A robot-carried welding gun hangs on a 12.7 mm aluminium side plate between its robot mount and its jaw pin, and needs a stiffener on that plate's inner face so that the caps, 565 mm beyond the pin, sag no more than 2 mm. With the gun flat, the pin loads the plate with about 1.2 kN and 281 N m. From the pin, with x toward the caps and y toward the mount, the plate's neck spans x = -199 to -47, and two M12 mount bolts pass at (-177, 343) and (-69, 343). A stop 40 mm across is passed in from above at (-182, 265). An arm's ear sweeps out to (-87, 101), and a clevis swings past beyond y = 380 on the left and y = 405 on the right. The shop builds 60 guns a year.

Sag is a matter of thickness, so I put 20 mm of 6061-T6 under the 12.7 mm plate. Welded so that the two act as one, they are (32.7 / 12.7)³ = 17 times as stiff in bending as the plate alone. I estimate 1.6 mm of sag, still to be tested.

The piece is laser cut, since its outline does all the dodging. It starts under the two mount bolts, with 13.5 mm holes, and runs down beside the jaw pin to y = -28. Its sides stop 8 mm inside the neck's edges, which leaves a land for the fillet weld. The edge toward the pin slants back to clear the ear, and the top edge stays below the clevis. A notch 46 mm wide, open to the side, lets the stop in with 3 mm to spare.

The model, in FreeCAD:

```python
"""Doubler."""

import math

import FreeCAD as App
import Part
from FreeCAD import Vector

CLEAR_M12 = 13.5
STOP_AT = (-182, 265)
NECK_X, NECK_W = -123, 152
DOUBLER_T, DOUBLER_EDGE, DOUBLER_NOTCH = 20, 8, 46  # thickness, land for its weld, room for the stop
PEDESTAL_Y = 458
BASE_BOLTS = (108, 230)


def grid(pitch_x, pitch_y, centre=(0, 0)):
    return [(centre[0] + i * pitch_x / 2, centre[1] + j * pitch_y / 2) for i, j in ((-1, -1), (1, -1), (1, 1), (-1, 1))]


DOWN = Vector(0, 0, -1)


def outline(corners):
    """A face through corners (x, y, radius), all of them rounded."""
    arcs = []
    for before, corner, after in zip(corners[-1:] + corners[:-1], corners, corners[1:] + corners[:1]):
        here, r = Vector(corner[0], corner[1], 0), corner[2]
        u = (Vector(before[0], before[1], 0) - here).normalize()
        v = (Vector(after[0], after[1], 0) - here).normalize()
        half = u.getAngle(v) / 2
        setback = r / math.tan(half)
        middle = here + (u + v).normalize() * (r / math.sin(half) - r)
        arcs.append((here + u * setback, middle, here + v * setback))
    edges = []
    for arc, following in zip(arcs, arcs[1:] + arcs[:1]):
        edges.append(Part.Arc(*arc).toShape())
        edges.append(Part.LineSegment(arc[2], following[0]).toShape())
    return Part.Face(Part.Wire(edges))


PEDESTAL_BOLTS = grid(*BASE_BOLTS, (NECK_X, PEDESTAL_Y))
DOUBLER_SIDES = [NECK_X + s * (NECK_W / 2 - DOUBLER_EDGE) for s in (-1, 1)]
DOUBLER_CORNERS = [  # it keeps clear of the clevis, of the hooked arm's ear and of the stop
    (DOUBLER_SIDES[0], 362, 6), (DOUBLER_SIDES[1], 385, 6), (DOUBLER_SIDES[1], 275, 10), (-17, 186, 6), (-76, 176, 30), (-118, 134, 30), (-78, -28, 10), (-215, -28, 10), (-250, 140, 30),
    (-214, STOP_AT[1] - DOUBLER_NOTCH / 2, 6), *[(STOP_AT[0] + DOUBLER_NOTCH / 2, STOP_AT[1] + s * DOUBLER_NOTCH / 2, DOUBLER_NOTCH / 2 - 1) for s in (-1, 1)], (DOUBLER_SIDES[0], STOP_AT[1] + DOUBLER_NOTCH / 2, 6),
]
DOUBLER_BORES = [Part.makeCylinder(CLEAR_M12 / 2, DOUBLER_T + 2, Vector(x, y, 1), DOWN) for x, y in PEDESTAL_BOLTS[:2]]

part = outline(DOUBLER_CORNERS).extrude(DOWN * DOUBLER_T)
result = part.cut(DOUBLER_BORES)
Part.show(result)
```
